When the robot climbs, its front wall can scrape on steps and kerbs between the tracks. That wall belongs to a sealed aluminium housing that is expensive to replace. Give it a guard that can be changed in the field with one key.

The datum is the ground and the robot's centre line. The wall is flat from 50 to 112 mm up. The side plates stand proud of it, with their inner faces 121 mm to each side. Four M4 threads, 7.5 mm deep, are at 112 mm to each side, 63 and 86 mm up. Two countersunk screws in the wall lie flush.

Expect scrapes and light blows, mud and salt water. Keep the mass low. 300 a year.

A guard that will be scratched and swapped should be cheap, so it is one flat piece of 5052 sheet, laser-cut with no bends. It lies against the wall, which backs it up in a blow, and 2 mm is enough to take scrapes. It weighs about 60 g.

It is 238 mm wide, which leaves 2 mm to each side plate. It runs from 54 to 100 mm above the ground, on the flat part of the wall, with 4 mm corners.

Four 4.5 mm holes match the threads. With 8 mm button screws, 6 mm is left in the housing, short of the thread's end, and the low heads catch less on an edge. There are also two 6 mm holes, 70 mm to each side.

The cut edges are tumbled, since hands reach here when the robot is lifted, and the plate is anodised black.

The model, in build123d:

```python
"""Nose plate, drawn flat: x counts from the robot's centre line, y is the height above the ground, and z = 0 lies on the wall."""

from build123d import *

CLEAR = {2: 2.4, 2.5: 2.9, 3: 3.4, 4: 4.5, 5: 5.5}
NOSE_SCREWS = [(s * 112, z) for s in (1, -1) for z in (63, 86)]
Z = Vector(0, 0, 1)
CUT = Mode.SUBTRACT


def at_z(points, z):
    return [(x, y, z) for x, y in points]


def outline(points, radius=0):
    with BuildSketch() as sketch:
        with BuildLine():
            Polyline(*points, close=True)
        make_face()
        if radius:
            fillet(sketch.vertices(), radius)
    return sketch.sketch


def panel(x0, x1, y0, y1, radius=0):
    return outline([(x0, y0), (x1, y0), (x1, y1), (x0, y1)], radius)


def pad(sketch, start, end, plane=Plane.XY, mode=Mode.ADD):
    extrude(plane.offset(start) * sketch, end - start, dir=plane.z_dir, mode=mode)


def rods(points, way, d, length, mode=Mode.ADD):
    add([Solid.make_cylinder(d / 2, length, Plane(p, z_dir=way)) for p in points], mode=mode)


def holes(points, out, d, depth, counterbore=None, countersink=0):
    """Holes from points on a face that looks toward out; counterbore: (diameter, depth)."""
    out = Vector(out)
    rods(points, -out, d, depth, CUT)
    if counterbore:
        rods(points, -out, *counterbore, CUT)
    if countersink:
        add([Solid.make_cone(countersink / 2, d / 2, (countersink - d) / 2, Plane(p, z_dir=-out)) for p in points], mode=CUT)


def clear(points, out, size, depth, sunk=False, counterbore=0):
    holes(points, out, CLEAR[size], depth, (1.5 * size + 1.5, counterbore) if counterbore else None, 2.24 * size + 0.1 if sunk else 0)


with BuildPart() as part:
    pad(panel(-119, 119, 54, 100, 4), 0, 2)
    clear(at_z(NOSE_SCREWS, 2), Z, 4, 2)
    holes([(y, 84, 2) for y in (-70, 70)], Z, 6, 2)

result = part.part
```
